Two servos form the hip of a hopping robot, one behind the other, with their axes crossing. This part joins them. Datum: the crossing point; x right, y rear, z up; mm.

- Front servo: mounting faces at x ±16, with M2.5 threads at y 15, z 4 and −18. Its rear flank is at y 17.8; between x ±12 the flank is recessed to y 15. The edges of the mounting faces are chamfered 1 mm.
- Rear servo: its mounting face looks forward at y 19.8, with M2.5 threads at x ±8.5, z 9.5 and −35.1. A cover 19 wide, from z 5 to −30, stands 1.8 forward of that face.
- M2.5 cap screws have heads 4.5 across and 2.5 high.
- Loads on the rear servo: 45 N downward at y 60 at each landing, and 2.3 N m about the y axis.
- Quantity: two a year.

Only 2 mm lie between the servos, so the link must be sheet: 5052 aluminium, 1.5 mm thick, laser-cut, bent to a U and anodised. That leaves 0.5 mm to the front servo.

The rear servo's cover is thicker than the sheet, so the web has a 20 × 36 mm window for it; the cover then stands 3 mm clear of the front servo's recessed flank. The web's screw heads sit in the front servo's recess.

The web is 51.6 mm high, to reach both pairs of screws. The landing load gives 45 N × 40 mm = 1.8 N m, and over 44.6 mm between the pairs that is 40 N a pair.

The ears are 32 mm apart inside and 9.3 mm deep. Their holes end 0.45 mm from the bend, where bending would distort them, so they are drilled afterwards.

The model, in FreeCAD:

```python
"""Rear frame. The origin is the outside of the web, 19.8 behind the point where the axes cross; X points left, Y forward and Z up."""

import FreeCAD as App
import Part
from FreeCAD import Vector

M25_CLEAR = 2.7
SERVO_W = 35.6
SERVO_FLANGE = 16
SERVO_COVER_W, SERVO_COVER_TOP, SERVO_COVER_BOTTOM = 19, 5, -30
SIDE_HOLE_X, SIDE_HOLE_Z = 15, (4, -18)
END_HOLE_X, END_HOLE_Z = 8.5, (9.5, -35.1)
FRAME_T, FRAME_GAP, FRAME_EAR = 1.5, 0.5, 9.3
FRAME_WEB = SERVO_W / 2 + FRAME_GAP + FRAME_T
REAR_FRAME_TOP, REAR_FRAME_BOTTOM = 13, -38.6
SIDES = (-1, 1)
END_HOLE_AT = [(s * END_HOLE_X, z) for s in SIDES for z in END_HOLE_Z]


def rounded_block(width, depth, height, y, radius):
    """A block standing on the XY plane, centred on X, with the two upright edges at its low Y side rounded."""
    block = Part.makeBox(width, depth, height, Vector(-width / 2, y, 0))
    edges = [e for e in block.Edges
             if abs(e.CenterOfMass.y - y) < 1e-4 and abs(e.CenterOfMass.z - height / 2) < 1e-4
             and abs(e.Length - height) < 1e-4]
    return block.makeFillet(radius, edges)


def channel(span, depth, thickness, height):
    """A bent U, open toward +Y, with the outside of its web on the XZ plane; span is inside, the bend radius one thickness."""
    section = rounded_block(span + 2 * thickness, depth, height, 0, 2 * thickness)
    room = rounded_block(span, depth, height, thickness, thickness)
    return section.cut(room)


def rear_web_cuts():
    """A window for the rear servo's cover, and four holes for the screws into its mounting face."""
    width = SERVO_COVER_W + 2 * FRAME_GAP
    height = SERVO_COVER_TOP - SERVO_COVER_BOTTOM + 2 * FRAME_GAP
    window = Part.makeBox(width, FRAME_T, height, Vector(-width / 2, 0, SERVO_COVER_BOTTOM - FRAME_GAP))
    corners = [e for e in window.Edges if abs(e.CenterOfMass.y - FRAME_T / 2) < 1e-4]
    cuts = [window.makeFillet(3, corners)]
    for x, z in END_HOLE_AT:
        cuts.append(Part.makeCylinder(M25_CLEAR / 2, FRAME_T, Vector(x, 0, z), Vector(0, 1, 0)))
    return cuts


top = REAR_FRAME_TOP
bottom = REAR_FRAME_BOTTOM
web_cuts = rear_web_cuts()

frame = channel(2 * SERVO_FLANGE, FRAME_EAR, FRAME_T, top - bottom).translated(Vector(0, 0, bottom))
side_holes = [
    Part.makeCylinder(M25_CLEAR / 2, 2 * SERVO_W, Vector(-SERVO_W, FRAME_WEB - SIDE_HOLE_X, z), Vector(1, 0, 0))
    for z in SIDE_HOLE_Z
]
for tool in side_holes + web_cuts:
    frame = frame.cut(tool)

result = frame.removeSplitter()
Part.show(result)
```
